We need the first gear of a wing servo, carried by the motor's plain 1.0 mm shaft. Take the motor's nose face as datum. The shaft ends 1.3 mm above it. The driven wheel has 21 teeth, module 0.3, 25° pressure angle and a profile shift of -0.6; it lies from 0.2 to 0.7 mm, with its axis 4.2 mm from the motor's. Another wheel passes over the shaft's end at 1.6 mm. The reduction is 3:1.

The motor goes into its housing with this gear already on, through a 3.51 mm hole. It gives at most 3.8 mN m and runs at up to 43,000 rpm, in light grease. Backlash matters little here, but the mesh must never bind. Make 3,000 a year.

A 3:1 ratio at 4.2 mm centres and module 0.3 fixes seven teeth. A shift of +0.6 matches the wheel and thickens the small roots. The tip diameter is 2.94 mm, so the pinion passes the 3.51 mm hole.

The tooth load is only 3.8 mN m / 1.05 mm = 3.6 N, so hardened steel isn't needed. Free-cutting brass turns, reams and hobs easily.

The bore is 0.985 mm, a 0.015 mm press on the shaft, with 0.36 mm of metal left under the teeth. The pinion is 1.2 mm long, though the wheel is only 0.5 mm wide: the extra length gives the press fit more grip. Standing 0.1 mm off the nose, it ends level with the shaft, 0.3 mm below the wheel that passes over. The teeth are thinned by 0.015 mm so that the mesh runs free.

CAD program (CadQuery, mm):

```python
"""Motor pinion. Z = 0 is its lower end, 0.1 mm above the motor's nose face; +Z points to the shaft's end."""

import math
import cadquery as cq


class Gear:
    def __init__(self, teeth, shift, face, backlash):
        self.teeth = teeth
        self.shift = shift
        self.face = face
        self.backlash = backlash


MODULE = 0.3
PRESSURE_ANGLE = 25
SHIFT = 0.6
FREE = 0.015
TOPPING = 0.12  # off the pinions' diameter, so that their teeth keep a land
MOTOR_PINION = Gear(7, SHIFT, 1.2, FREE)
PRESS = 0.015
MOTOR_SHAFT_D = 1


def polar(r, angle):
    return (r * math.cos(math.radians(angle)), r * math.sin(math.radians(angle)))


def tip_d(gear):
    return MODULE * (gear.teeth + 2 + 2 * gear.shift) - (TOPPING if gear.shift > 0 else 0)


def root_d(gear):
    return MODULE * (gear.teeth - 2.5 + 2 * gear.shift)


def half_tooth(gear, r):
    """Half the angle that an involute tooth spans at radius r."""
    alpha = math.radians(PRESSURE_ANGLE)
    pitch_d = MODULE * gear.teeth
    thickness = MODULE * (math.pi / 2 + 2 * gear.shift * math.tan(alpha)) - gear.backlash
    roll = math.acos(min(pitch_d / 2 * math.cos(alpha) / r, 1))
    return math.degrees(thickness / pitch_d + math.tan(alpha) - alpha - math.tan(roll) + roll)


def gear_outline(gear):
    """Involute spur teeth, with one tooth on +X."""
    root, tip, pitch = root_d(gear) / 2, tip_d(gear) / 2, 360 / gear.teeth
    base = MODULE * gear.teeth / 2 * math.cos(math.radians(PRESSURE_ANGLE))
    radii = [base + (tip - base) * share for share in (0, 0.1, 0.3, 0.6, 1)]
    foot = half_tooth(gear, base)
    outline = cq.Workplane("XY").moveTo(*polar(root, -foot))
    for k in range(gear.teeth):
        middle = k * pitch
        rising = [polar(r, middle - half_tooth(gear, r)) for r in radii]
        falling = [polar(r, middle + half_tooth(gear, r)) for r in reversed(radii)]
        outline = (
            outline.lineTo(*rising[0])
            .spline(rising[1:], includeCurrent=True)
            .threePointArc(polar(tip, middle), falling[0])
            .spline(falling[1:], includeCurrent=True)
            .lineTo(*polar(root, middle + foot))
            .threePointArc(polar(root, middle + pitch / 2), polar(root, middle + pitch - foot))
        )
    return outline.close()


result = (
    gear_outline(MOTOR_PINION)
    .extrude(MOTOR_PINION.face)
    .faces(">Z")
    .workplane(origin=(0, 0, 0))
    .hole(MOTOR_SHAFT_D - PRESS)
)
```
